There's a gap to fill on a short cross axle at each side of our tracked robot, and it's a good place for the club to hang small things.

The axle is 4.8 mm across with 1.8 mm ribs. One neighbour ends 27.9 mm from the robot's centre line and the next begins at 36.1 mm. The part sits between them, must not turn on the axle, and should slide on by hand. It also has to offer one round 4.9 mm hole, parallel to the axle, for toy pins. A beam end of 3.7 mm radius on that hole must clear another on the axle.

A rail with a 3.7 mm round end is centred 8 mm from the axle, square to the direction in which your part points. In that direction 20 mm is free. Expect 1.5 N on the hole. We make twenty a year.

The gap is 8.2 mm, so the eyes are 7.8 mm wide. The first has a cross-shaped hole, 0.2 mm larger than the axle: it slides on by hand and can't turn. Its 7.4 mm diameter leaves 0.6 mm to the rail's round end.

The second eye has the round 4.9 mm hole, 10 mm away. Two beam ends of 3.7 mm radius need 7.4 mm, so they pass each other with 2.6 mm to spare.

A plain hole doesn't latch a toy pin. The pin reaches 7.3 mm past its collar, so its 5.5 mm lip stays squeezed inside a 7.8 mm bore, and the collar holds the next beam off the eye. So both ends of the hole have a recess 6.2 mm wide and 0.8 mm deep, which leaves a 0.6 mm rim. The collar sits in one, and behind the remaining 6.2 mm of bore the lip springs open in the other.

At that distance the eyes don't touch. A 7 mm barrel runs through both and ties them together, and it ends 16 mm from the axle with a small chamfer. The load, 1.5 N at 10 mm, is only 15 N mm.

Holes that cross a barrel would take several settings on a mill. Printed in PA12 powder, the piece comes out whole.

The part in CadQuery (millimetres):

```python
"""Knuckle. Two eyes on a crossing barrel; the first is keyed on the short cross axle.

That axle is the z axis, z = 0 lies 32 mm from the robot's centre line, and the part points to -y.
"""

import cadquery as cq

BEAM_W = 7.8
BEAM_H = 7.4
BEAM_HOLE = 4.9
RECESS_D, RECESS_H = 6.2, 0.8  # for a toy pin's collar and lip
AXLE_D = 4.8
AXLE_RIB = 1.8
AXLE_PLAY = 0.2
KNUCKLE_REACH, KNUCKLE_L, KNUCKLE_D = 10, 16, 7


def cross(play=0):
    """The section of a cross axle, or with play that of its hole."""
    section = cq.Sketch()
    for angle in (0, 90):
        section = section.slot(AXLE_D - AXLE_RIB, AXLE_RIB + play, angle=angle)
    return section.clean()


barrel = (
    cq.Workplane("XZ")
    .circle(KNUCKLE_D / 2)
    .extrude(KNUCKLE_L)
    .faces("<Y")
    .edges()
    .chamfer(0.5)
)
knuckle = (
    cq.Workplane("XY")
    .pushPoints([(0, 0), (0, -KNUCKLE_REACH)])
    .circle(BEAM_H / 2)
    .extrude(BEAM_W / 2, both=True)
    .union(barrel)
    .cut(cq.Workplane("XY").placeSketch(cross(AXLE_PLAY)).extrude(BEAM_W, both=True))
    .cut(
        cq.Workplane("XY", origin=(0, -KNUCKLE_REACH, 0))
        .circle(BEAM_HOLE / 2)
        .extrude(BEAM_W, both=True)
    )
)
for k in (-1, 1):
    knuckle = knuckle.cut(
        cq.Workplane("XY", origin=(0, -KNUCKLE_REACH, k * BEAM_W / 2))
        .circle(RECESS_D / 2)
        .extrude(RECESS_H, both=True)
    )

result = knuckle
```
